On a survey drone's sloping deck, an aerial socket and an arming switch must stand upright side by side. The thin deck has a window of 33 × 16 mm with round ends, long side radial, centred 217.5 mm from the craft's axis; there the deck lies about 27 mm above the arms' plane and falls outward by 2.1°; inside 214 mm it curves upward with a 300 mm radius. The socket, with a 6.35 mm thread and an 8 mm hexagon behind the panel, belongs at 226 mm, and the switch, with a 7 mm bush 5.5 mm long, a 9.5 mm body and a 1.6 mm nut, at 209 mm; both see only fingers' force, outdoors in dry weather, on 150 drones a year. Double-sided tape, 0.1 mm thick, holds the piece on the deck and peels off for a change.

The piece is a wedge with a level top and a sloping underside. Printed nylon gives that shape without a tool, and 150 a year don't pay for a mould. It is painted.

The top lies 32 mm above the arms' plane, so the body is about 3 to 6 mm thick along the slope. That is too much for the switch's bush, so the middle is hollowed from below until 2.5 mm remains. With the 1.6 mm nut, 1.4 mm of the bush stands free.

A lip of 32.2 × 15.2 mm drops into the window and finds the place, with 0.4 mm of play a side. Its wall is 1.4 mm, which leaves 12.4 mm inside for the switch's body and the socket's hexagon.

The holes are 0.3 mm larger than the threads. The six-sided outline covers the window's edge all round; its corners have 2 mm radii.

The part in build123d (millimetres):

```python
"""Socket plate."""

import functools
import math
from build123d import *

GLUE = 0.1  # bond line
LAND_R, LAND_Z = 99, 48  # the deck's level middle: radius, height
DECK = [(0, LAND_Z), (LAND_R, LAND_Z), (185, 28), (540, 15)]  # the crowned top: radius, height
DECK_BLENDS = (10, 300)
BELLY_Z = -51.3
BELLY = [(0, BELLY_Z), (128, BELLY_Z), (152, -19), (540, -16)]
BELLY_BLENDS = (14, 18)
PANEL = [(13, 190), (21, 208), (8, 238)]  # right half of the six-sided socket plate
PANEL_TOP, PANEL_T = 32, 2.5
SMA_Y, SMA_D, SWITCH_Y, SWITCH_D = 226, 6.35, 209, 7  # SMA bulkhead thread, 1/4-36
PANEL_WINDOW = (33, 16)


def shifted(points, by):
    """A chain of straight lines, moved square to itself: up for a positive distance."""
    normals = [Vector(a[1] - b[1], b[0] - a[0]).normalized() for a, b in zip(points, points[1:])]
    pairs = zip([normals[0], *normals], [*normals, normals[-1]])
    return [(p[0] + m.X * by, p[1] + m.Y * by) for p, m in zip(points, ((a + b) / (1 + a.dot(b)) for a, b in pairs))]


def nearest(sketch, *points):
    return [min(sketch.vertices(), key=lambda v: math.dist((v.X, v.Y), p)) for p in points]


@functools.cache
def crown(side, inset=0.0):
    """All that lies under the deck (side 1) or over the belly (side -1), less inset."""
    line, blends = (DECK, DECK_BLENDS) if side > 0 else (BELLY, BELLY_BLENDS)
    line = shifted(line, -side * inset)
    with BuildPart() as body:
        with BuildSketch(Plane.XZ) as section:
            Polygon(*[*line, (line[-1][0], -side * 30), (0, -side * 30)][::-side], align=None)
            fillet(nearest(section, line[1]), blends[0] - inset)
            fillet(nearest(section, line[2]), blends[1] + inset)
        revolve(axis=Axis.Z)
    return body.part


with BuildPart() as plate:
    with BuildSketch() as outline:
        Polygon(*PANEL, *[(-x, y) for x, y in PANEL[::-1]], align=None)
        fillet(outline.vertices(), 2)
    extrude(amount=PANEL_TOP)
    chamfer(plate.faces().sort_by(Axis.Z)[-1].edges(), 0.6)
    add(crown(1, -GLUE), mode=Mode.SUBTRACT)
    with BuildSketch(Plane.XY.offset(PANEL_TOP - PANEL_T)), Locations((0, (SMA_Y + SWITCH_Y) / 2)):  # a lip that finds the window in the skin
        SlotOverall(PANEL_WINDOW[0] - 0.8, PANEL_WINDOW[1] - 0.8, rotation=90)
    extrude(amount=-5)
    with BuildSketch(Plane.XY.offset(PANEL_TOP - PANEL_T)), Locations((0, (SMA_Y + SWITCH_Y) / 2)):
        SlotOverall(PANEL_WINDOW[0] - 3.6, PANEL_WINDOW[1] - 3.6, rotation=90)
    extrude(amount=-6, mode=Mode.SUBTRACT)
    for y, d in ((SMA_Y, SMA_D), (SWITCH_Y, SWITCH_D)):
        with Locations((0, y, PANEL_TOP)):
            Hole(d / 2 + 0.15)

result = plate.part
```
